Each battery beside a carrier's frame rail needs a lid against rain, dirt and falling objects. The lid lies on a slope that falls outward at 11° from the rail's upper edge. Dimensions are down that slope from the rail's edge, and along the vehicle from the lid's middle.

- Steel supports cross the slope at ±815 mm. Neighbouring lids meet above their middles.
- They have M8 threads at 110 and 620 mm, ±797 mm along.
- The side panel's inner edge stands about 35 mm above the slope, plumb over a line 682 mm down it.
- A container hangs 20 mm above the rail's top.
- Two separate lengthwise stiffeners, 3.5 kg together, are welded underneath, at 250 and 480 mm.
- One person lifts the lid off for service. Temperatures vary by 40 °C.
- 300 a year.

One person has to lift it, so the lid is aluminium: a 3 mm sheet of 5052-H32, cut by laser, weighs 9 kg, and about 12.5 kg with its stiffeners. The stiffeners do the work of folded edges, so the sheet stays flat and needs no bending.

It runs from −15 to 675 mm. The first 15 mm lap over the rail and close the gap there, and even so the edge rises only about 6 mm above the rail, well under the container. At the outside, seen from above, it stops about 6 mm short of the side panel, whose edge stands about 30 mm higher. If the lid slips down by the 2 mm of play in its screw holes, about 4 mm are left.

Its length of 1,626 mm leaves 4 mm between neighbours, while 40 °C lengthens a lid by only 1.5 mm. Against the steel supports it grows by about 0.7 mm. The usual 9 mm holes would give the M8 screws 0.5 mm of play at each end, which takes this up but leaves only about 0.3 mm for error in the distance between the threads. The supports are welded to the frame and may stand 3 mm too near or too far, so such a lid might not go on. The four holes are therefore 12 mm, under washers 24 mm wide. They give 2 mm of play at each end, 4 mm in all, for the 3.7 mm of error and growth together. Where supports stand 3 mm too near, only 1 mm is left between neighbours, which still covers the 0.7 mm of growth against the steel. Corners are rounded to 10 mm for the hands that lift it, and the sheet is painted together with its stiffeners.

The part in build123d (millimetres):

```python
"""Pack cover."""

import math
from build123d import *

CRADLES = tuple(4200 + 1630 * k for k in range(4))
COVER_T = (4, 3)


def polygon(corners):
    """A face through corners (u, v), each rounded if it has a radius as third number."""
    points = [Vector(c[0], c[1]) for c in corners]
    ends, edges = [], []
    for k, corner in enumerate(corners):
        here = points[k]
        back, on = (points[k - 1] - here).normalized(), (points[(k + 1) % len(points)] - here).normalized()
        radius, half = corner[2] if len(corner) > 2 else 0, math.radians(back.get_angle(on)) / 2
        reach = radius / math.tan(half) if radius else 0
        crown = here + (back + on).normalized() * (radius / math.sin(half) - radius) if radius else None
        ends.append((here + back * reach, crown, here + on * reach))
    for (start, crown, end), following in zip(ends, ends[1:] + ends[:1]):
        if crown is not None:
            edges.append(Edge.make_three_point_arc(start, crown, end))
        if (following[0] - end).length > 1e-6:
            edges.append(Edge.make_line(end, following[0]))
    face = Face(Wire(edges))
    return face if face.normal_at().Z > 0 else -face


COVER_HOLE = 12  # for M8 under washers 24 wide: takes up growth, and supports that stand 3 too near or too far


def rectangle(u, v, radius=0):
    return polygon([(u[0], v[0], radius), (u[1], v[0], radius), (u[1], v[1], radius), (u[0], v[1], radius)])


def disc(d, at=(0, 0)):
    return Pos(*at) * Face(Wire.make_circle(d / 2))


def discs(d, places):
    return [disc(d, at) for at in places]


BAY_L = CRADLES[1] - CRADLES[0]
COVER_REACH = (-15, 675)
PACK_COVER_SCREWS = [(x, y) for x in (110, 620) for y in (-18, 18)]  # down the slope, and along from a steel support's middle


def cover_screws():
    """Where the lid is screwed to the steel supports at its ends, along from the lid's middle."""
    return [(x, y - math.copysign(BAY_L / 2, y)) for x, y in PACK_COVER_SCREWS]


outline = rectangle(COVER_REACH, (2 - BAY_L / 2, BAY_L / 2 - 2), 10)
thickness = COVER_T[1]
cuts = discs(COVER_HOLE, cover_screws())
plane = Plane.XY

with BuildPart() as part:
    extrude(plane * outline, amount=thickness, dir=plane.z_dir)
    if cuts:
        extrude([plane * cut for cut in cuts], amount=thickness, dir=plane.z_dir, mode=Mode.SUBTRACT)

result = part.part
```
